We need the left half of the shell behind a wire bonder's head: it covers levers, a motor and low-voltage wiring, and technicians swing it open 90° or lift it off by hand. Measured from the lower hinge pin's collar, the upper collar is 279.3 mm higher (pins 5 mm thick, 6.5 mm tall), the centre plane, where the right door meets it, is 20 mm to the right, the housing below lies 9.5 mm down, and a steel strike for a 10 x 3 mm magnet faces left 272 mm forward, 68 mm left and 137.5 mm up. The front cover, 204 mm wide, ends on a 370 mm radius 286 mm forward at the centre plane, two 20 mm posts rise through the roof there at 78 and 186 mm, the lower hinge plate's edge 10 mm right of the pins is the stop, and static must drain to an M3 earth strap; 300 a year. The front cover's lip, 4.8 mm inside its outer faces, reaches 4 mm back under the door, and the head's frame with its pivot screw stands in the door's lower front end, up to 50.5 mm left of the centre plane.

At 300 a year I pour the door in polyurethane, with 4 mm walls, so that lugs and bosses come out of the mould with the shell. The roof keeps its 4 mm up to the front edge: a shallow hollow there, 2.3 mm deep, would leave only 1.7 mm by the centre plane, too thin for a door that is handled there. I ask the right door's designer to leave out such a hollow too, or the roofs would meet with a 2.3 mm step. Static-dissipative paint and an insert for the strap's M3 screw drain the charge.

Two lugs with 5.2 mm holes sit on the pin collars, so the door comes free after a 6.5 mm lift. The rear wall's inner face is 10 mm behind the pins and meets the hinge plate's edge at 90°.

The rear corner lies 14 mm behind and 19.6 mm inside the pin. It swings on a radius of √(14² + 19.6²) = 24.1 mm and crosses the centre plane by about 4 mm, so the meeting edges are hollowed to about 5.1 mm from that plane.

The magnet stands 0.5 mm proud of its boss and reaches the strike before the plastic does. Gaps are 0.8 mm at the front cover and 1 mm round the posts.

The part in build123d (millimetres):

```python
"""Left door. x points forward, y to the right and z up; the top of the lower hinge pin's collar is at (-422, -20, 208.5)."""

import functools
from build123d import *

X, Y, Z = Vector(1, 0, 0), Vector(0, 1, 0), Vector(0, 0, 1)
ADD, CUT, KEEP = Mode.ADD, Mode.SUBTRACT, Mode.INTERSECT
SIDES = (-1, 1)
HERE = [Location()]


def seat(at, out=Z, across=None):
    """A place whose z axis points out of the work, as a screw's head does."""
    return Location(Plane(origin=at, z_dir=out, x_dir=across))


def raised(seats, by):
    return [s * Pos(0, 0, by) for s in seats]


def within(frames, seats):
    return [f * s for f in frames for s in seats]


WALL = 4
SEAM = 0.8
CONSOLE_X = -158
NECK_X, NECK_Z, NECK_D = -122, 309, 13
SPINE_LOW = 207
SPINE_TOP = 495
RAIL = 11
POSTS = [Pos(x, 0, SPINE_TOP) for x in (-236, -344)]
HINGE_X = -422
HINGE_Y = 20
HINGE_T = 2.28
HINGE_LEVELS = (SPINE_LOW, SPINE_TOP - RAIL + HINGE_T)
DOOR_EARTHS = [seat((-350, 55 * s, 503), -Z) for s in SIDES]
HEAD_HALF, HEAD_LOW, HEAD_EDGE, HEAD_CROWN, HEAD_STEP_X = 102, 226, 508, 516, -386
BACK_HALF, BACK_LOW, BACK_EDGE, BACK_CROWN, BACK_X = 90, 201, 497, 505, -436
HEAD_SEAM_X = -136
HEAD_SEAM_R = 370
CATCH_Y = 88
CATCH_Z = 346
MAGNETS = [seat((-150, s * CATCH_Y, CATCH_Z), Y * s) for s in SIDES]


def block(xs, ys, zs, mode=ADD, at=HERE):
    with Locations(*within(at, [Pos(sum(xs) / 2, sum(ys) / 2, sum(zs) / 2)])):
        Box(*(abs(b - a) for a, b in (xs, ys, zs)), mode=mode)


def rounds(seats, d, z0, z1, mode=ADD):
    with Locations(*raised(seats, (z0 + z1) / 2)):
        Cylinder(d / 2, abs(z1 - z0), mode=mode)


def bores(seats, d, z0, z1):
    rounds(seats, d, z0, z1, CUT)


def across(x, z):
    """An axis along y through x and z; heights along it are values of y."""
    return [seat((x, 0, z), Y, X)]


def outline(*corners):
    """A closed sketch through (u, v) or (u, v, corner radius)."""
    with BuildSketch(mode=Mode.PRIVATE) as sketch:
        Polygon(*[c[:2] for c in corners], align=None)
        for c in corners:
            if len(c) > 2 and c[2] > 0:
                fillet(sketch.vertices().sort_by_distance((*c[:2], 0))[0], c[2])
    return sketch.sketch


def arcs(*points, curve=ThreePointArc):
    """A closed sketch of three-point curves: corner, a point on the way, corner, and so on."""
    corners = points[::2]
    with BuildSketch(mode=Mode.PRIVATE) as sketch:
        with BuildLine():
            for a, m, b in zip(corners, points[1::2], corners[1:] + corners[:1]):
                if m:
                    curve(a[:2], m, b[:2])
                else:
                    Line(a[:2], b[:2])
        make_face()
        for c in corners:
            if len(c) > 2 and c[2] > 0:
                fillet(sketch.vertices().sort_by_distance((*c[:2], 0))[0], c[2])
    return sketch.sketch


def oblong(us, vs, r=0):
    return outline((us[0], vs[0], r), (us[1], vs[0], r), (us[1], vs[1], r), (us[0], vs[1], r))


def slot(a, b, width):
    with BuildSketch(mode=Mode.PRIVATE) as sketch:
        SlotCenterPoint(((a[0] + b[0]) / 2, (a[1] + b[1]) / 2), b, width)
    return sketch.sketch


def prism(sketch, plane, a, b, taper=0):
    """The sketch on the plane, drawn from height a to b, narrowing toward b."""
    face = sketch.face() if sketch.face().normal_at().Z > 0 else -sketch.face()
    solid = Solid.extrude_taper(face, Z * abs(b - a), taper) if taper else Solid.extrude(face, Z * abs(b - a))
    return plane.offset(a) * (solid if solid.center().Z * (b - a) > 0 else solid.mirror(Plane.XY))


def plan(sketch, z0, z1, mode=ADD, taper=0):
    add(prism(sketch, Plane.XY, z0, z1, taper), mode=mode)


def side(sketch, y0, y1, mode=ADD, taper=0):
    add(prism(sketch, Plane.XZ, -y0, -y1, taper), mode=mode)


def front(sketch, x0, x1, mode=ADD, taper=0):
    add(prism(sketch, Plane.YZ, x0, x1, taper), mode=mode)


def turned(*profile, mode=ADD):
    revolve(Plane.XZ * outline(*profile), Axis.Z, mode=mode)


def head_seam(gap):
    return Solid.make_cylinder(HEAD_SEAM_R + gap, 400, Plane((HEAD_SEAM_X + HEAD_SEAM_R, 0, 150)))


def neck_collar(root):
    with BuildPart(mode=Mode.PRIVATE) as collar:
        turned((0, root), (8, root), (13, root + 6, 2), (12, HEAD_HALF + 4, 2), (0, HEAD_HALF + 4))
    return across(NECK_X, NECK_Z)[0] * collar.part


def crowned(half, low, edge, top):
    return arcs((-half, low), None, (half, low), None, (half, edge), (0, top), (-half, edge), None)


@functools.cache
def door_body(inset):
    half, step = HEAD_HALF - inset, HEAD_STEP_X + inset
    with BuildPart(mode=Mode.PRIVATE) as panel:
        front(crowned(half, BACK_LOW, HEAD_EDGE - inset, HEAD_CROWN - inset), step - 5, -100)
        side(arcs((-100, HEAD_LOW + inset), (-245, 229 + inset), (step, 245 + inset), None, (step, 530), None, (-100, 530), None, curve=Spline), -110, 110, KEEP)
        fillet(panel.edges().sort_by_distance((step, 0, 245 + inset))[0], 12 - inset)
        if not inset:
            fillet([e for e in panel.edges() if e.center().X < -101 and (abs(e.center().Y) > half - 1 or e.center().Z > HEAD_EDGE)], 4)
    with BuildPart(mode=Mode.PRIVATE) as body:
        loft([Plane.YZ.offset(x) * crowned(BACK_HALF - inset, BACK_LOW - inset, BACK_EDGE - inset, top - inset).face() for x, top in ((BACK_X + inset, BACK_CROWN), (step + 12, HEAD_CROWN - 1))], ruled=True)
        fillet([e for e in body.edges() if e.center().X < step and e.center().Z > BACK_LOW + 1], 5 - inset)
        block((step, CONSOLE_X + 1 - inset), (inset - BACK_HALF, BACK_HALF - inset), (BACK_LOW - inset, 260))
        add(panel.part)
    return body.part


@functools.cache
def make_right_door():
    with BuildPart() as door:
        add(door_body(0))
        add(door_body(WALL), mode=CUT)
        add(head_seam(SEAM), mode=CUT)
        plan(oblong((-450, -90), (SEAM / 2, 120)), 190, 520, KEEP)
        plan(outline((BACK_X + 0.6, 0), (BACK_X + 5, 4.2, 6), (BACK_X + 12, 5.2, 20), (BACK_X + 20, 4.8, 15), (BACK_X + 30, 0)), 190, 520, CUT)  # swing relief
        block((-170, -100), (0, 66), (190, HEAD_LOW + 8), CUT)
        bores(POSTS, 22, 0, 25)
        lug = outline((BACK_X, HINGE_Y - 8), (HINGE_X + 8, HINGE_Y - 8, 7), (HINGE_X + 8, BACK_HALF), (BACK_X, BACK_HALF))
        for z, high in zip(HINGE_LEVELS, (10, 25)):
            add(prism(lug, Plane.XY, z + 1.5, z + high) & door_body(WALL / 2))
            bores([Pos(HINGE_X, HINGE_Y, z)], 5.2, 0, 11)
        x, y, z = DOOR_EARTHS[1].position  # the boss of the earth strap
        add(prism(slot((x, y), (x, HEAD_HALF), 8), Plane.XY, z, HEAD_CROWN) & door_body(WALL / 2))
        bores(DOOR_EARTHS[1:], 4, -7, 0)
        rounds(MAGNETS[1:], 15, 0.5, HEAD_HALF - CATCH_Y - 2)
        bores(MAGNETS[1:], 10.1, 0, 3)
    return door.part


s = -1

with BuildPart() as door:
    add(make_right_door() if s > 0 else make_right_door().mirror(Plane.XZ))
    if s > 0:
        add(neck_collar(HEAD_HALF - 9) - head_seam(SEAM))
        bores(across(NECK_X, NECK_Z), NECK_D + 5, 90, 110)

result = door.part
```
